Each sprung wheel arm of a tracked farm robot has a strut with a coil spring, and this piece joins either end of the spring to a 14.94 mm cross pin on which the strut swivels. Measured from the pin's axis, the spring's end stands at 12 mm; the spring is 36 mm outside, of 6 mm wire, 66 mm long as fitted and 56 mm at full bump, where it pushes with 1.5 kN. Spacers 18 mm across, bored 15.6 mm, sit loose on the pin on both sides, starting 12.15 mm from the strut's axis, and an 8 mm rod, 55 mm long, runs down the middle of the spring to keep it straight, fixed at one end and sliding at the other. Mud and water reach everything, and 320 are needed a year.

I use the same piece at both ends, so all 320 are alike. It is turned from 6061 bar as one round body, then cross-bored 15 mm for the pin and slotted across the spigot. The eye is 24 mm across, and 1,500 N / (15 x 24) is only 4 MPa, so aluminium will do.

The spring stands on a 36 mm plate, 2.7 mm thick. Its underside is 9.3 mm from the pin's axis, which clears the 9 mm radius of a centred spacer by 0.3 mm at any swivel angle. The spacers have 0.33 mm of play on the pin, so one can drop against the plate, but it only rests there: the pin takes the spring's force. A 22.8 mm spigot centres the coils, whose bore is 24 mm. It is 26 mm long: two of them facing each other leave 4 mm at full bump.

The rod's hole is 8.05 mm, close enough to guide and loose enough to slide. It ends level with the plate, so the 55 mm rod still has 1 mm to spare when the spring is shortest.

That hole can't be left blind: the sliding rod draws in muddy water, and more than 1 mm of silt packed behind it would stop the strut short of full bump. So a 4 mm slot runs right across the spigot, parallel to the pin's bore, from the spigot's free end down to the plate. A mere cross hole at the bottom would open against the spring's end coil, 0.6 mm away; the slot lets water and silt out past that coil, between the open ones, and is too narrow for the 8 mm rod to leave its hole.

CAD program (FreeCAD, mm):

```python
"""Spring cup. Its eye swivels on a pin along x; the spring stands on its plate, round the spigot, which takes the strut's guide rod."""

import FreeCAD as App
import Part
from FreeCAD import Vector

SPRING_D = 36
SPRING_WIRE = 6
CUP_BACK = 12
CUP_EYE_D, CUP_SPIGOT_L, STRUT_ROD, EYE_SPACER = 24, 26, (8, 55), (18, 15.6, 14.7)
PIN_D = 15
DRAIN_SLOT_W = 4
X = Vector(1, 0, 0)
Z = Vector(0, 0, 1)


def half_section(points):
    """Half the section of a round piece as (radius, z); a third number chamfers that corner."""
    corners = []
    for before, p, after in zip(points[-1:] + points[:-1], points, points[1:] + points[:1]):
        here = Vector(p[0], 0, p[1])
        if len(p) > 2:
            corners += [here + (Vector(q[0], 0, q[1]) - here).normalize() * p[2] for q in (before, after)]
        else:
            corners.append(here)
    return Part.Face(Part.makePolygon(corners + corners[:1]))


eye, spigot, plate, top = CUP_EYE_D / 2, SPRING_D / 2 - SPRING_WIRE - 0.6, EYE_SPACER[0] / 2 + 0.3, CUP_BACK + CUP_SPIGOT_L
cup = half_section([(0, -11), (eye, -11, 1), (eye, plate), (SPRING_D / 2, plate, 0.5), (SPRING_D / 2, CUP_BACK), (spigot, CUP_BACK), (spigot, top, 2), (0, top)]).revolve(Vector(0, 0, 0), Z, 360)
cup = cup.cut(Part.makeCylinder(PIN_D / 2, CUP_EYE_D, X * -eye, X))
cup = cup.cut(Part.makeCylinder((STRUT_ROD[0] + 0.05) / 2, CUP_SPIGOT_L, Vector(0, 0, CUP_BACK)))
# lets water and silt out from behind the sliding rod
slot_l = 2 * spigot + 2
cup = cup.cut(Part.makeBox(slot_l, DRAIN_SLOT_W, CUP_SPIGOT_L, Vector(-slot_l / 2, -DRAIN_SLOT_W / 2, CUP_BACK)))

result = cup.removeSplitter()
Part.show(result)
```
